- Body of an outdoor sun tracker's rotating head. It holds two worm drives and a circuit board. 300 a year, no dies.
- Datum: pan axis and underside; x forward, y along the tilt axis.
- Underside: bearing sleeve with a 64 mm pilot and four M4 screws at (±21.2, ±30.3); a bracket on two M4 at (±21.2, −49).
- Pan drive: its foot is 17 mm up, on M4 screws from below at x = 46.1, y = −20 and 14. It shifts 0.5 mm to set the gears.
- Tilt axis: 20 mm forward, 107 mm up. A 20 × 32 × 7 bearing starts at y = 67, with a snap ring for a 32 mm bore and a 20 × 32 × 5 seal outside it. An arm's hub turns at y = 84.
- A flat plate, 104 mm high, swings round the tilt axis from the horizon to the zenith, its rear face 66 mm away.
- A removable cover, carrying the other tilt bearing and the tilt drive, meets the body at y = −67.
- Also an M5 stop post at (21, 43) and M12 vent at (0, 54) below, and an M13 rear socket 97 mm up.
- Inside, on M3 posts, as (x, height): the circuit board at y = 38 on (67.5, 111), (45, 148), (−8, 88) and (−5, 142); the pan limit switches' bracket at y = 50 on (−38, 68) and (−24, 68).
- IP65; tilt torque up to 10.3 N m.

The shape is a deep box, open on the cover side, so one sand core can form the inside. A356 casts well at 3.5 mm walls, and 300 a year repays a pattern.

The swinging plate sets the profile. The top is a 63 mm radius about the tilt axis, and with 1° of draft it grows to 64.2 mm at the open rim. The plate still clears it by 1.8 mm from the horizon up; 2° below the horizon its lower edge would meet the front wall.

Screws from below must not let water in. Two ribs, 11.5 mm high from the underside, run over the sleeve and bracket screws. Threads and drill take 9.4 mm, so these holes stay blind. The drive's holes go through at 5 mm to allow its adjustment, and need sealing washers.

The rim is machined first and is the datum for floor, plinth and bearing seat. Two 3 mm dowels in it align the cover, and with it the second tilt bearing. A groove 2.5 mm wide and 1.5 mm deep takes a 2 mm O-ring, while the faces meet metal to metal.

The part in CadQuery (millimetres):

```python
"""Housing. z counts from the tracker's foot, so the underside lies at z = 77."""

import math
import cadquery as cq

TILT_X, TILT_Z = 20, 184            # the tilt axis lies ahead of the pan axis
PITCH = {2: 0.4, 3: 0.5, 4: 0.7, 5: 0.8, 6: 1}
DRAFT, STOCK, CAST_R, LEAD_IN = 1, 2, 2, 0.5
SLOPE = math.tan(math.radians(DRAFT))
SEAT = 0.01
THICK_GROOVE_W = 2.5
THICK_GROOVE_DEPTH = 1.5
PAN_STOP_R = 48
PAN_STOP_ANGLE = 64
PAN_STOP_THREAD = 8.5
NECK_PCD = 74
NECK_SCREW_X = 21.2
SLEEVE_PILOT_D = 64
MODULE = 1
TEETH = 60
WORM_D = 16
HELIX = math.degrees(math.atan(MODULE / WORM_D))
WHEEL_D = MODULE * TEETH / math.cos(math.radians(HELIX))
CENTRES = round((WHEEL_D + WORM_D) / 2, 2)
BLOCK_FOOT = 24
BLOCK_SCREW_X = -8
BLOCK_SCREWS = (-20, 14)
PAN_WHEEL_Z = 118
SWITCH_BRACKET_Y = (8, 50)
SWITCH_POSTS = ((-38, 145), (-24, 145))
FLOOR_Z, CAST_FLOOR_Z, TOP_R, WALL = 77, 74, 63, 3.5
FRONT_FOOT_X, FRONT_KNEE_Z, REAR_FOOT_X, REAR_KNEE = 69, 127, -53, (-55, 150)
KNEE_R, FOOT_R = 25, 4
RIM_Y, BEVEL_Y, SIDE_Y, BEVEL_W, EDGE_R = -67, 70, 81, 18, 4
RIM_W, RIM_LIP, CORD_BEND = 6, 4, 6     # housing and cover meet metal to metal; the O-ring lies in the rim's middle
COVER_SCREWS = ((-29, 209), (69, 209), (-44, 85), (60, 85))
COVER_THREAD = 10
RIB_W = 10
FLOOR_RIB_Z = 88.5
FLOOR_IN_Z = 81
FLOOR_THREAD, DRIVE_HOLE_D = 8, 5   # blind threads in the floor; room to set the pan mesh
DOWEL_D = 3
DOWEL_Z = 84
DOWEL_HOLES = (7.5, 3)
DOWELS = ((-NECK_SCREW_X, DOWEL_Z), (NECK_SCREW_X, DOWEL_Z))
PLINTH_X, PLINTH_W, PLINTH_Y, PLINTH_Z = CENTRES - BLOCK_SCREW_X, 11, (-28, 41), PAN_WHEEL_Z - BLOCK_FOOT
VENT_Y = 54
VENT_M = 12
TILT_BEARING = (20, 23.8, 32, 7)    # 6804
TILT_BEARING_Y, TILT_BOSS_D, TILT_BOSS_Y, TILT_LIP_D = 67, 41, 65.4, 28
CLIP_GROOVE_W = 1.3
SNAP_GROOVE_D = 33
CLIP_Y = TILT_BEARING_Y + TILT_BEARING[3]
SOCKET_Y, SOCKET_Z, SOCKET_M, SOCKET_SEAT_D, SOCKET_SEAT = 28, 174, 13, 22, 1.6     # SP13 panel socket
SOCKET_BOSS_D, SOCKET_THREAD = 20, 6
BOARD_Y = 38
BOARD_THREAD = 8
BOARD_SCREWS = ((47.5, 4), (25, 41), (-28, -19), (-25, 35))     # two screws, then two standoffs that carry cable clips
LEDGE_SCREW_Y = -49


def polar(r, angle):
    return r * math.cos(math.radians(angle)), r * math.sin(math.radians(angle))


def across(y):
    """The workplane at y, in which a point is (x, z)."""
    return cq.Workplane("XZ", origin=(0, y, 0))


def outline(points, y):
    """A closed wire across y. (x, z, r) is a corner with a radius. It starts with the side after the first corner."""
    arcs = []
    for k, (x, z, r) in enumerate(points):
        corner = cq.Vector(x, z)
        back = (cq.Vector(*points[k - 1][:2]) - corner).normalized()
        ahead = (cq.Vector(*points[(k + 1) % len(points)][:2]) - corner).normalized()
        half = back.getAngle(ahead) / 2
        start = corner + back * (r / math.tan(half))
        middle = corner + (back + ahead).normalized() * (r / math.sin(half) - r)
        end = corner + ahead * (r / math.tan(half))
        arcs.append([(p.x, p.y) for p in (start, middle, end)])
    sketch = across(y).moveTo(*arcs[0][2])
    for start, middle, end in arcs[1:] + arcs[:1]:
        sketch = sketch.lineTo(*start).threePointArc(middle, end)
    return sketch.close().val()


def rounded_rect(x, z, w, h, r, y):
    return outline([(x + i * w / 2, z + j * h / 2, r) for i, j in ((-1, -1), (1, -1), (1, 1), (-1, 1))], y)


def drafted(wire, length, draft):
    """The solid from a wire along +y; it narrows with a positive draft."""
    end = wire.offset2D(-length * math.tan(math.radians(draft)), "intersection")[0]
    return cq.Solid.makeLoft([wire, end.translate(cq.Vector(0, length, 0))], True)


def tapped(part, points, m, depth):
    """Blind threads, with their tap drill two pitches deeper."""
    part = part.pushPoints(points).hole(m, depth)
    return part.pushPoints(points).hole(m - PITCH[m], depth + 2 * PITCH[m])


HEAD_STOP = polar(PAN_STOP_R, PAN_STOP_ANGLE)
NECK_SCREW_Y = math.sqrt(NECK_PCD ** 2 / 4 - NECK_SCREW_X ** 2)     # the screws go into the floor's two ribs
NECK_SCREWS = [(i * NECK_SCREW_X, j * NECK_SCREW_Y) for i in (1, -1) for j in (1, -1)]
REAR_REACH = math.hypot(TILT_X - REAR_KNEE[0], TILT_Z - REAR_KNEE[1])
REAR_LEAN = 90 - math.degrees(math.atan2(TILT_Z - REAR_KNEE[1], TILT_X - REAR_KNEE[0]) + math.asin(TOP_R / REAR_REACH))
REAR_WAY = cq.Vector(-math.cos(math.radians(REAR_LEAN)), 0, math.sin(math.radians(REAR_LEAN)))
SOCKET_WAY = (REAR_WAY + cq.Vector(0, SLOPE, 0)).normalized()       # square to the drafted wall
SOCKET_AT = (cq.Vector(REAR_KNEE[0] + (SOCKET_Z - REAR_KNEE[1]) * math.tan(math.radians(REAR_LEAN)), SOCKET_Y, SOCKET_Z)
             - REAR_WAY * (SOCKET_Y * SLOPE) - SOCKET_WAY * SOCKET_SEAT)
RIM_INSET = RIM_Y * SLOPE


def side_view(y, inset, floor, foot_r=FOOT_R):
    """The head seen along the tilt axis: round top, sloping back, tapered foot. Drawn in by inset, with its floor at a height."""
    front, lean = TILT_X + TOP_R, math.radians(REAR_LEAN)
    corners = [(REAR_FOOT_X, FLOOR_Z), (FRONT_FOOT_X, FLOOR_Z), (front, FRONT_KNEE_Z),
               (front, REAR_KNEE[1] + (front - REAR_KNEE[0]) / math.tan(lean)), REAR_KNEE]
    sides = []
    for k, (a, b) in enumerate(zip(corners, corners[1:] + corners[:1])):
        way = (cq.Vector(*b) - cq.Vector(*a)).normalized()
        sides.append((cq.Vector(*a) + cq.Vector(-way.y, way.x) * (inset if k else floor - FLOOR_Z), way))
    meet = lambda p, u, q, v: p + u * ((q - p).cross(v).z / u.cross(v).z)
    points = [meet(*sides[k - 1], *sides[k]) for k in range(len(sides))]
    return outline([(p.x, p.y, r) for p, r in zip(points, (foot_r, foot_r, KNEE_R, TOP_R - inset, KNEE_R))], y)


def crown(y0, inset, floor):
    """The room under the bevelled side, reaching back to y0."""
    rise = (SIDE_Y - BEVEL_Y) / BEVEL_W
    start = BEVEL_Y - WALL * math.hypot(1, rise)
    edge, wide = (SIDE_Y - WALL - start) / rise, -2
    rows = ((y0, wide), (start + wide * rise, wide), (SIDE_Y - WALL, edge))
    return cq.Solid.makeLoft([side_view(y, inset + d, floor + d) for y, d in rows], True)


def is_corner(face, vertex):
    p = cq.Vector(*vertex.toTuple())
    first, second = [e.tangentAt(0 if (e.startPoint() - p).Length < 1e-5 else 1)
                     for e in face.Edges() if e.distance(vertex) < 1e-5]
    return abs(first.dot(second)) < 0.9


def rim_room(y, rib=RIB_W, wall=WALL, corner=3):
    """The opening of the housing, between the ribs that take the cover's screws and dowels."""
    ribs = []
    for x, z in COVER_SCREWS[:2]:
        angle = math.degrees(math.atan2(z - TILT_Z, x - TILT_X))
        dx, dz = polar(rib / 2, angle)
        ribs.append(across(y).pushPoints([(x + dx, z + dz)]).slot2D(2 * rib, rib, angle).val())
    for x, z in COVER_SCREWS[2:]:
        ribs.append(rounded_rect(x + math.copysign(rib, x), z - rib, 3 * rib, 3 * rib, 0.45 * rib, y))
    for x, _ in DOWELS:
        ribs.append(rounded_rect(x, FLOOR_RIB_Z - RIB_W, RIB_W, 2 * RIB_W, 2, y))
    room = cq.Face.makeFromWires(side_view(y, RIM_INSET + wall, max(FLOOR_IN_Z, FLOOR_Z + wall)))
    room = room.cut(*[cq.Face.makeFromWires(w) for w in ribs]).Faces()[0]
    return room.fillet2D(corner, [v for v in room.Vertices() if is_corner(room, v)]).outerWire()


def rim_mouth():
    """What the lip inside the housing's rim leaves open."""
    rows = ((RIM_Y - 2 * STOCK, RIM_W), (RIM_Y + RIM_LIP, RIM_W), (RIM_Y + RIM_LIP + RIM_W, 1), (SIDE_Y, 1))
    return cq.Solid.makeLoft([side_view(y, RIM_INSET + d, FLOOR_Z + d) for y, d in rows], True)


def cord_line(y, aside=0):
    """The middle of the cover's O-ring, or a line that lies aside of it."""
    inset = RIM_W / 2 + aside
    return side_view(y, RIM_INSET + inset, FLOOR_Z + inset, CORD_BEND - aside)


def boss(x, y, z, d, length):
    """The room in a core for a drafted boss whose free end lies at y; it grows along y."""
    return cq.Solid.makeCone(d / 2, d / 2 + 2 * SLOPE * length, length, cq.Vector(x, y, z), cq.Vector(0, 1, 0))


TILT_SEAT_D = TILT_BEARING[2] - SEAT        # the far bearing is pressed


def tilt_seat():
    """Bore for a tilt bearing, its snap ring and its seal, from outside."""
    seat, lip, snap, mouth = TILT_SEAT_D / 2, TILT_LIP_D / 2, SNAP_GROOVE_D / 2, TILT_BEARING[2] / 2 + LEAD_IN
    return (
        cq.Workplane("XY", origin=(TILT_X, 0, TILT_Z))
        .polyline([
            (0, SIDE_Y), (mouth, SIDE_Y), (seat, SIDE_Y - mouth + seat),
            (seat, CLIP_Y + CLIP_GROOVE_W), (snap, CLIP_Y + CLIP_GROOVE_W), (snap, CLIP_Y), (seat, CLIP_Y),
            (seat, TILT_BEARING_Y), (lip, TILT_BEARING_Y), (lip, TILT_BOSS_Y - 1), (0, TILT_BOSS_Y - 1),
        ])
        .close()
        .revolve(360, (0, 0, 0), (0, 1, 0))
    )


def is_crown_edge(edge):
    return all(abs(edge.positionAt(t).y - SIDE_Y + WALL) < 0.01 for t in (0, 0.5, 1))


def cored_seat():
    """The core's pin through a bearing boss; it ends in a print outside."""
    return cq.Solid.makeCone(TILT_LIP_D / 2 - 1.5, TILT_LIP_D / 2 - 2.5, SIDE_Y - TILT_BOSS_Y + 9,
                             cq.Vector(TILT_X, TILT_BOSS_Y - 0.5, TILT_Z), cq.Vector(0, 1, 0))


BOARD_POSTS = [(TILT_X + x, TILT_Z + z) for x, z in BOARD_SCREWS]
POSTS = ((BOARD_Y, BOARD_POSTS), (SWITCH_BRACKET_Y[1], SWITCH_POSTS))


def housing_skin():
    start, far = RIM_Y - STOCK, BEVEL_Y * SLOPE
    rows = ((start, start * SLOPE), (BEVEL_Y, far), (SIDE_Y, far + BEVEL_W))
    skin = cq.Workplane(obj=cq.Solid.makeLoft([side_view(y, d, CAST_FLOOR_Z + d) for y, d in rows], True))
    return (
        skin.edges()
        .filter(lambda e: e.BoundingBox().ymin > BEVEL_Y - 1 and e.BoundingBox().ylen < 0.1)
        .fillet(EDGE_R)
    )


def housing_core():
    start, far, top = RIM_Y - STOCK, BEVEL_Y * SLOPE, PLINTH_Z + STOCK
    core = cq.Workplane(obj=drafted(rim_room(start), SIDE_Y - start, DRAFT))
    core = core.intersect(cq.Workplane(obj=crown(start - 1, far, CAST_FLOOR_Z + far)))
    core = core.edges().filter(is_crown_edge).fillet(CAST_R)
    core = core.cut(boss(TILT_X, TILT_BOSS_Y, TILT_Z, TILT_BOSS_D, SIDE_Y - TILT_BOSS_Y))
    for y, posts in POSTS:
        for x, z in posts:
            core = core.cut(boss(x, y - STOCK, z, 8, SIDE_Y - y))
    plinth = (      # plinth of the pan drive
        across(PLINTH_Y[0])
        .polyline([
            (PLINTH_X - PLINTH_W / 2, FLOOR_IN_Z - 1),
            (COVER_SCREWS[3][0], FLOOR_IN_Z - 1),       # it runs into the corner rib
            (COVER_SCREWS[3][0], FLOOR_RIB_Z),
            (PLINTH_X + PLINTH_W / 2, FLOOR_RIB_Z),
            (PLINTH_X + PLINTH_W / 2, top),
            (PLINTH_X - PLINTH_W / 2, top),
        ])
        .close()
        .val()
    )
    core = core.cut(drafted(plinth, SIDE_Y - PLINTH_Y[0], -DRAFT))
    core = core.edges().filter(lambda e: is_crown_edge(e) and e.IsClosed()).fillet(CAST_R)
    core = core.intersect(cq.Workplane(obj=rim_mouth()))
    core = core.cut(cq.Solid.makeCone(SOCKET_BOSS_D / 2, SOCKET_BOSS_D / 2 + 2, SOCKET_THREAD,
                                      SOCKET_AT - SOCKET_WAY * SOCKET_THREAD, SOCKET_WAY))
    return core.union(cq.Workplane(obj=cored_seat()))


PAN_DRIVE_SCREWS = [(PLINTH_X, z) for z in BLOCK_SCREWS]
LEDGE_SCREWS = [(x, LEDGE_SCREW_Y) for x, _ in DOWELS]

housing = housing_skin().cut(housing_core())
housing = housing.intersect(
    cq.Workplane("XY").box(400, 400, 400, centered=(True, False, False)).translate((0, RIM_Y, FLOOR_Z))
)
housing = housing.cut(tilt_seat())

housing = tapped(housing.copyWorkplane(across(RIM_Y)), COVER_SCREWS, 4, COVER_THREAD)
housing = housing.pushPoints(DOWELS).hole(DOWEL_D, DOWEL_HOLES[0])
groove = (
    across(RIM_Y)
    .add([cord_line(RIM_Y, -THICK_GROOVE_W / 2), cord_line(RIM_Y, THICK_GROOVE_W / 2)])
    .toPending()
    .extrude(-THICK_GROOVE_DEPTH)
)
housing = housing.cut(groove)

for post_y, post_points in POSTS:
    housing = housing.copyWorkplane(across(post_y)).pushPoints(post_points).circle(5).cutBlind(2 * STOCK)
    housing = tapped(housing, post_points, 3, BOARD_THREAD)

housing = housing.cut(
    cq.Workplane("XY")
    .box(2 * PLINTH_W, PLINTH_Y[1] - PLINTH_Y[0] + 1, 2 * STOCK, centered=(True, False, False))
    .translate((PLINTH_X, PLINTH_Y[0] - 1, PLINTH_Z))
)

underside = cq.Workplane(cq.Plane(origin=(0, 0, FLOOR_Z), xDir=(1, 0, 0), normal=(0, 0, -1)))
housing = housing.copyWorkplane(underside).pushPoints([(0, 0)]).hole(SLEEVE_PILOT_D, PLINTH_Z - FLOOR_Z)
housing = housing.cut(cq.Solid.makeCone(SLEEVE_PILOT_D / 2 + LEAD_IN, SLEEVE_PILOT_D / 2 - LEAD_IN, 2 * LEAD_IN,
                                        cq.Vector(0, 0, FLOOR_Z), cq.Vector(0, 0, 1)))
housing = housing.copyWorkplane(underside)
housing = tapped(housing, [(x, -y) for x, y in NECK_SCREWS + LEDGE_SCREWS], 4, FLOOR_THREAD)
housing = housing.pushPoints([(x, -y) for x, y in PAN_DRIVE_SCREWS]).hole(DRIVE_HOLE_D, PLINTH_Z - FLOOR_Z)
housing = tapped(housing, [(HEAD_STOP[0], -HEAD_STOP[1])], 5, PAN_STOP_THREAD)
housing = housing.pushPoints([(0, -VENT_Y)]).hole(VENT_M, FLOOR_RIB_Z - FLOOR_Z)

housing = (
    housing.copyWorkplane(cq.Workplane(cq.Plane(origin=SOCKET_AT, normal=SOCKET_WAY)))
    .pushPoints([(0, 0)])
    .circle(SOCKET_SEAT_D / 2)
    .cutBlind(STOCK)
    .pushPoints([(0, 0)])
    .hole(SOCKET_M, SOCKET_THREAD + 1)
)

result = housing
```
